Under the head of a wax dispensing station, a hollow nose carries and hides a heated valve, 40 mm wide and about 0.3 kg, that slides in through a port 66 wide in the column wall and sits on a 4 mm laminate spacer, which keeps its heat from the nose; 300 are needed a year. From the nozzle's axis and the nose's underside, the column wall is 148 behind, the head's underside 74.5 up, and the head's 1.5 thick front sheet has its outer face 15 in front, bending back at 35.5 up, then steeper, to 15° off upright, at 59.5 up and 60 behind, both at 12 inside radius. The underside passes the nozzle's hexagon (13 across flats), an 8 mm shank 24 behind it and M4 screws 15 either side of the shank, and warm forceps lean past 40 to 76 behind the nozzle, their axes 40 from the middle at that level.

The nose must hold a warm valve, open fully to the rear and stay clear of the forceps. It is 1.5 mm DC01 steel, laser cut, folded and powder coated after welding; at 300 a year, folding avoids a tool of its own.

Floor and both cheeks are one sheet, so the lower edges are bends and need no weld. The cheeks' front edges follow the inside of the head's sheet, which closes the nose.

The outside width grows from 53 at the front to 84 at the column. Parallel sides 53 apart would cover part of the 66 wide port. Parallel sides 84 apart would stand 42 from the middle, in the way of forceps at 40. Tapered, the cheek is 35 from the middle beside the rearmost pair.

The nozzle's hole is 17, which leaves 1 round the hexagon's 15 across corners, so the hot nozzle doesn't touch the floor. The shank's hole is 9, for 0.5 all round.

The model, in build123d:

```python
"""Nose. Floor and both cheeks, which spread toward the column.

The nozzle's axis stands at x = 0, y = 182, and the underside lies at z = 201.5; +y runs back to the column.
"""

from math import atan2, cos, radians, sin, tan
from build123d import *

T = 1.5
COLUMN_Y = 330
BACK_Y = 542
HEAD_Z = 276
TOP_Z = 375
FACE_Y, FACE_LEAN = 246, 15
NOSE_Y, NOSE_Z, NOSE_KNEE_Z, NOSE_ROOT_Z, NOSE_R = 167, 201.5, 237, 261, 12
NOSE_TIP_W, NOSE_ROOT_W = 53, 68
NOSE_TAPER = atan2((NOSE_ROOT_W - NOSE_TIP_W) / 2, FACE_Y - NOSE_Y)
M4_HOLE = 4.5
NOZZLE_Y = 182
JET_HOLE = 17
THROTTLE_Y = 24
VALVE_SCREWS = [(-15, THROTTLE_Y), (15, THROTTLE_Y)]
SHANK_D = 8


def face_y(z):
    return FACE_Y + (z - HEAD_Z) * tan(radians(FACE_LEAN))


HEAD_LINE = [(BACK_Y, TOP_Z), (face_y(TOP_Z), TOP_Z), (face_y(NOSE_ROOT_Z), NOSE_ROOT_Z), (NOSE_Y, NOSE_KNEE_Z), (NOSE_Y, NOSE_Z)]


def inset(points, t):
    """The line that runs t to the left of the points."""
    p = [Vector(*q) for q in points]
    left = [Vector(a.Y - b.Y, b.X - a.X).normalized() for a, b in zip(p, p[1:])]
    mitres = [left[0], *((m + n) / (1 + m.dot(n)) for m, n in zip(left, left[1:])), left[-1]]
    return [a + t * m for a, m in zip(p, mitres)]


cheek = Plane((NOSE_TIP_W / 2, NOSE_Y, 0), x_dir=(sin(NOSE_TAPER), cos(NOSE_TAPER), 0), z_dir=(cos(NOSE_TAPER), -sin(NOSE_TAPER), 0))
_, _, root, knee, tip = inset(HEAD_LINE, T)
line = [(tip.X, NOSE_Z + 2 * T), (COLUMN_Y - 0.3, NOSE_Z + 2 * T), (COLUMN_Y - 0.3, HEAD_Z), (face_y(HEAD_Z) + T / cos(radians(FACE_LEAN)), HEAD_Z), (root.X, root.Y), (knee.X, knee.Y)]
line = [((y - NOSE_Y) / cos(NOSE_TAPER), z) for y, z in line]
front, rear = [cheek.from_local_coords((u, NOSE_Z, -2 * T)) for u, _ in line[:2]]
with BuildPart() as nose:
    with BuildSketch(cheek) as outline:
        Polygon(*line, align=None)
        for k, r in ((2, T), (4, NOSE_R + T), (5, NOSE_R)):
            fillet(outline.vertices().sort_by_distance(line[k])[0], r)
    extrude(amount=-T)
    with BuildSketch(Plane(front, x_dir=cheek.z_dir, z_dir=-cheek.x_dir)), Locations((0, 2 * T)):
        Circle(2 * T)
        Circle(T, mode=Mode.SUBTRACT)
        Rectangle(2 * T, 2 * T, align=(Align.MIN, Align.MAX), mode=Mode.INTERSECT)
    extrude(amount=line[0][0] - line[1][0])
    mirror(about=Plane.YZ)
    with BuildSketch(Plane.XY.offset(NOSE_Z)):
        Polygon((front.X, front.Y), (rear.X, rear.Y), (-rear.X, rear.Y), (-front.X, front.Y), align=None)
        with Locations((0, NOZZLE_Y)):
            Circle(JET_HOLE / 2, mode=Mode.SUBTRACT)
            with Locations((0, THROTTLE_Y)):
                Circle(SHANK_D / 2 + 0.5, mode=Mode.SUBTRACT)
            with Locations(*VALVE_SCREWS):
                Circle(M4_HOLE / 2, mode=Mode.SUBTRACT)
    extrude(amount=T)

result = nose.part
```
